A two-speed axial piston motor changes its displacement by tipping the plate on which its pistons' shoes slide: 18° for low speed, 12° for high. Heights are from the housing's flat floor, offsets from the motor axis.

- Nine shoes with 30 mm soles, 17 mm below their ball joints. The joints lie on a 104 mm circle about a point 52 mm high. Axial thrust is up to 91 kN.
- Pivots: two 22 mm balls, half sunk in the floor, 52 mm to each side and 25 mm toward the plate's high edge.
- A flat 20 mm pad pushes the back with up to 27.6 kN, 65 mm off-axis on the other side, to give 12°. Without that push the pistons' thrust must restore 18°.
- Both angles need firm stops.
- A 54 mm shaft passes through, and a 68 mm ball end, centred 52 mm high, reaches down to 31 mm, where it is cut off 53.5 mm across.
- The cavity is 164 mm across.
- Hydraulic oil up to 90 °C; 3,000 plates a year.

The back is made of two flats that meet on the pivot line at 6°. The plate lies on one at 18° and rocks onto the other at 12°, so the housing floor is the stop for both speeds and no screws or extra parts are needed.

The thrust acts square to the sliding face. From 52 mm high it meets the floor 52 x tan 18° = 16.9 mm toward the pivots, 8.1 mm short of them. That lever returns the plate to 18° when the pad lets go.

At 18° the face crosses the axis at 52 - 17 / cos 18° = 34.1 mm. The disc is 148 mm across, because at the high edge the soles reach 52 + 17 x sin 18° + 15 x cos 18° = 71.5 mm. Its thin edge is still 10 mm thick. The 66 mm bore, set 2 mm toward the pivots, clears shaft and ball end and stays inside the soles' track. At its high edge, 35 mm off the axis, the face is 34.1 + 35 x tan 18° = 45.5 mm high. That is 6.5 mm below the ball's centre, where its radius is √(34² - 6.5²) = 33.4 mm, so 1.6 mm is left.

The plate is forged in 42CrMo4 and machined. It is then nitrided for the sliding shoes, and the face is lapped flat.

The model, in OpenSCAD:

```openscad
// Swash plate. Lies on its back in low speed, and on the flat beyond the pivots in high speed.

$fn = 96;

EPS = 1;
FIT = 0.02;
SLOW = 18;
FAST = 12;
CENTRE = -144;
FLOOR = -196;
SHOE_H = 17;
SWASH_R = 74;
SWASH_BORE_R = 33;
SWASH_BORE_Y = 2;
PIVOT_X = 52;
PIVOT_Y = 25;
PIVOT_R = 11;
PIVOTS = [for (side = [-1, 1]) [side * PIVOT_X, PIVOT_Y]];
SWASH_FACE = CENTRE - FLOOR - SHOE_H / cos(SLOW);  // its height on the axis

// Side view, y to the right and z up: the back, the flat beyond the pivots and the sloping face
module side_profile() {
    reach = SWASH_R + EPS;
    polygon([
        [-reach, 0],
        [PIVOT_Y, 0],
        [reach, (reach - PIVOT_Y) * tan(SLOW - FAST)],
        [reach, SWASH_FACE + reach * tan(SLOW)],
        [-reach, SWASH_FACE - reach * tan(SLOW)]
    ]);
}

module plate() {
    difference() {
        intersection() {
            translate([0, 0, -EPS])
                cylinder(r = SWASH_R, h = SWASH_R + EPS, $fn = 192);
            rotate([90, 0, 90])
                linear_extrude(2 * (SWASH_R + EPS), center = true)
                    side_profile();
        }
        translate([0, SWASH_BORE_Y, -EPS])
            cylinder(r = SWASH_BORE_R, h = SWASH_R + 2 * EPS, $fn = 192);
        for (p = PIVOTS)
            translate([p[0], p[1], 0])
                sphere(r = PIVOT_R + FIT);
    }
}

plate();
```
